Two of these carry the charging current, 2 A, from a garden station into a robotic mower; that makes 40,000 a year.

Take the seat on the station's plastic wall as datum, with the pin pointing at the mower. The wall is 5 mm thick there and has a 5.3 mm hole. Behind it come a spring washer (0.5), a ring terminal (0.8) and an M5 nut (4.7).

A sprung leaf on the mower slides along the pin's underside. Its crest stands 51 mm from the seat when the mower is fully in, and up to 59 mm when it stops short. Free, the crest is 1.7 mm below the hole's axis. It must be pressed down a further 2.3 mm to give its 5.5 N. The pin enters through a slot 27 wide and 13 high, sometimes off line. Expect damp air and wet grass.

The leaf must end 1.7 + 2.3 = 4 mm below the axis, which makes the rod 8 mm in diameter. Its length is 63 mm with a 3 mm nose radius, so it keeps full diameter to 60 mm, past the furthest contact point at 59. The round nose guides the pin into the slot and presses the leaf down.

Brass C260 conducts well and forms cold. The pin is headed from wire: the stud is extruded, the 12 x 3 mm collar upset and the M5 thread rolled, with hardly any waste. Nickel plating, 5 µm, keeps the contact face from tarnishing.

Wall, washer, terminal and nut add up to 11 mm, so the 13 mm stud stands 2 mm proud. At the collar, 5.5 N x 56 mm = 308 Nmm stresses the rod by only 6 MPa. Without the collar's support the stud would bend most at the nut, 6.3 mm behind the seat: 5.5 N x 65.3 mm = 359 Nmm puts 56 MPa on the thread's 4.02 mm core, which cold-formed brass still bears easily.

CAD program (build123d, mm):

```python
"""Charging pin. A brass rod with a round nose, a collar and an M5 stud."""

import math
from build123d import *

def outline(corners, grow=0.0, z=0.0):
    """A closed wire through corners (x, y, radius), grown outward."""
    spots = [Vector(c[0], c[1], z) for c in corners]
    turn = math.copysign(1, sum(a.cross(b).Z for a, b in zip(spots, spots[1:] + spots[:1])))
    runs = []
    for k, corner in enumerate(corners):
        a, b = (spots[k] - spots[k - 1]).normalized(), (spots[(k + 1) % len(spots)] - spots[k]).normalized()
        bend = math.atan2(a.cross(b).Z, a.dot(b))
        spot = spots[k] + Vector(a.Y + b.Y, -a.X - b.X) * (turn * grow / (1 + a.dot(b)))
        if len(corner) > 2 and corner[2]:
            radius = max(corner[2] + grow * math.copysign(1, bend * turn), 0.4)
            leg = radius * math.tan(abs(bend) / 2)
            runs.append((spot - a * leg, spot + (b - a).normalized() * radius * (1 / math.cos(bend / 2) - 1), spot + b * leg))
        else:
            runs.append((spot,))
    edges = []
    for run, following in zip(runs, runs[1:] + runs[:1]):
        if len(run) == 3:
            edges.append(Edge.make_three_point_arc(*run))
        if (following[0] - run[-1]).length > 1e-6:
            edges.append(Edge.make_line(run[-1], following[0]))
    return Wire(edges)


def turned(*corners):
    """A section (radius, z, corner radius) revolved about z."""
    return Solid.revolve(Plane.XZ * Face(outline(corners)), 360, Axis.Z)


PIN_D = 8
PIN_LENGTH, PIN_COLLAR, PIN_STUD, PIN_THREAD = 63, (12, 3), 5, (-13, -2)


def charging_pin_section(thread):
    """thread: the diameter of the stud where it is threaded."""
    (tip, end), (collar, thick) = PIN_THREAD, PIN_COLLAR
    run_out = [(thread / 2, end), (PIN_STUD / 2, end + 0.5)] if thread < PIN_STUD else []
    return [(0, tip), (2, tip), (thread / 2, tip + 0.5), *run_out, (PIN_STUD / 2, 0), (collar / 2, 0), (collar / 2, thick), (PIN_D / 2, thick, 0.4), (PIN_D / 2, PIN_LENGTH, 3), (0, PIN_LENGTH)]


with BuildPart() as pin:
    add(turned(*charging_pin_section(PIN_STUD)))

result = pin.part
```
